Inside a robot's steel battery case, a stack of 13 lithium cells (42 kg) shares the floor with fuses and contactors. Something must keep the stack from moving into them.

- The case is 609 mm long inside, between folded walls whose spacing varies a little. The floor (z = 0) is weldable steel.
- A foam pad, 585 mm long and 160 mm high, sits between the cells and this part; the pad's back face is y = 0.
- The nearest electrical unit begins at y = -11.
- Heavy leads cross overhead from z = 206.
- Jolts of 3 g push the stack against the part with 1.2 kN, spread over the pad.
- It goes in from above, after the case's walls are welded.
- One per battery, 40 a year.

This is a low wall that stands on the floor and holds a foam pad. A flat plate is enough, laser-cut from the same S355 as the case so that it welds to the base.

It is 160 mm high, like the pad it backs, and stays well under the leads. At 4 mm thick it leaves 7 mm to the nearest unit. I count on no help from the walls and treat it as a cantilever: 1,224 N at 80 mm height gives 98 N m, and over the full length that is 61 MPa at the foot. The top edge moves about 1 mm, which the foam takes up.

The length is 606 mm, 1.5 mm short of each wall. The plate can then be lowered between folded walls without trimming. It has no holes or folds.

The model, in CadQuery:

```python
"""Cell divider, drawn lying flat about its middle: y points up the wall, and z = 0 is the face that meets the pad."""

import cadquery as cq

BATTERY_LENGTH = 609  # inside
PAD_H = 160
DIVIDER_T = 4
DIVIDER_GAP = 1.5  # from each end of the divider to the case's bent walls
width = BATTERY_LENGTH - 2 * DIVIDER_GAP
length = PAD_H
thickness = DIVIDER_T

result = cq.Workplane("XY").rect(width, length).extrude(thickness)
```
